Two parallel shafts push a vacuum valve's gate 36 mm and pull it back. Distances run from the face on which the gate's edge rests.

- Gate: a tab 6 thick, 14 wide, 12 long reaches past that face. An M4 screw crosses it at 6, with a conical nut (neck 6, 90 degree cone to 9.5) and a plunger washer (shank 7.8, collar 9). The clamp spans 18 mm.
- Bellows, 26 x 14, welded on at 26; inside it a guide sleeve of 12 mm bore grips the shaft for 10 mm.
- Bushes of 12 mm bore ride between 75 and 151.
- Drive: a 6 mm bolt at 161, parallel to the screw, between rings 8 mm apart.

The front passes a 29 mm opening. Loads: 800 N push, 880 N pull, and 50 N sideways 29 mm beyond the face, with the nearest bush at 111. Vacuum in front of the weld, air behind. 800 a year.

Sideways load sets the diameter: 50 N over 140 mm bends a 12 mm shaft to 42 MPa. 316L bears that, welds to the bellows and suits vacuum.

I turn the shaft 167 mm long, mill fork and flats, and grind the running part to 11.97 mm. The guide sleeve's seat is 12.08 mm, for a press fit.

The 18 mm head has a fork 13 mm deep and 6.3 wide. Its 0.3 mm of play lies on the washer's side, so the tab always clamps against the nut's cheek. That cheek is countersunk for the nut; the other is counterbored, so that the washer's collar has a floor. A groove 0.5 mm deep across the end face vents the space under the gate.

Behind the head, a 1 mm lip of 26 mm takes the weld. At the tail, flats leave 8 mm for the bolt's eye; 880 N on at least 23 mm² is under 40 MPa.

CAD program (FreeCAD, mm):

```python
"""Gate shaft."""

import FreeCAD as App
import Part
from FreeCAD import Vector

EDGE = 0.5
PLAY = 0.06  # in sliding fits; half of it comes off this shaft
SIDES = (1, -1)
TAB_T = 6
FORK_L, FORK_PLAY = 13, 0.3  # the play lies on the washer's side
CLAMP_AT = 6
CLAMP_HOLE = 6.2
CLAMP_SINK = 8.5
CONE_HOLE = 8
COLLAR_BORE, COLLAR_DEPTH = 9.2, 2.8  # its floor stops a slack washer from falling into the fork; the tip still stands 1.1 mm in
HEAD_D, HEAD_L, VENT_D, VENT_H = 18, 25, 2, 0.5
SHAFT_D, SHAFT_L, EYE_AT, FLAT_L, FLAT_T = 12, 167, 161, 14, 8
LIP_T = 1  # weld lips
BELLOWS_OD = 26
GUIDE_SEAT_D = 12.08
GUIDE_SEAT_L = 10
BOLT_D = 6
Y = Vector(0, 1, 0)


def rod(d, z0, z1):
    """A cylinder along z."""
    return Part.makeCylinder(d / 2, z1 - z0, Vector(0, 0, z0))


def bore(d, y0, y1, z):
    """A cylinder along y at height z."""
    return Part.makeCylinder(d / 2, y1 - y0, Vector(0, y0, z), Y)


def rims(part, d, *heights):
    """The round edges of one diameter at these heights."""
    return [e for e in part.Edges if isinstance(e.Curve, Part.Circle) and abs(2 * e.Curve.Radius - d) < 1e-3 and any(abs(e.Curve.Center.z - z) < 1e-3 for z in heights)]


shaft = rod(HEAD_D, 0, HEAD_L).multiFuse([
    rod(BELLOWS_OD, HEAD_L, HEAD_L + LIP_T),
    rod(SHAFT_D - PLAY / 2, HEAD_L, SHAFT_L),
    rod(GUIDE_SEAT_D, HEAD_L, HEAD_L + LIP_T + GUIDE_SEAT_L),
]).removeSplitter()
shaft = shaft.makeChamfer(EDGE, rims(shaft, SHAFT_D - PLAY / 2, SHAFT_L))

# the fork, open below and to both sides
shaft = shaft.cut(Part.makeBox(2 * HEAD_D, TAB_T + FORK_PLAY, 2 * FORK_L, Vector(-HEAD_D, -TAB_T / 2, -FORK_L)))

# the clamp screw's hole with its 90 degree sink, which starts 1 mm outside the head
shaft = shaft.cut(bore(CLAMP_HOLE, -HEAD_D, 0, CLAMP_AT))
sink_r = CLAMP_SINK / 2 + 1
shaft = shaft.cut(Part.makeCone(sink_r, 0, sink_r, Vector(0, -HEAD_D / 2 - 1, CLAMP_AT), Y))

shaft = shaft.cut(bore(CONE_HOLE, 0, HEAD_D, CLAMP_AT))
shaft = shaft.cut(bore(COLLAR_BORE, HEAD_D / 2 - COLLAR_DEPTH, HEAD_D, CLAMP_AT))
shaft = shaft.cut(bore(VENT_D, -HEAD_D, HEAD_D, VENT_H - VENT_D / 2))  # vents the face under the gate

for s in SIDES:
    shaft = shaft.cut(Part.makeBox(2 * SHAFT_D, FLAT_T, 2 * FLAT_L, Vector(-SHAFT_D, s * FLAT_T - FLAT_T / 2, SHAFT_L - FLAT_L)))
shaft = shaft.cut(bore(BOLT_D, -SHAFT_D, SHAFT_D, EYE_AT))

result = shaft.removeSplitter()
Part.show(result)
```
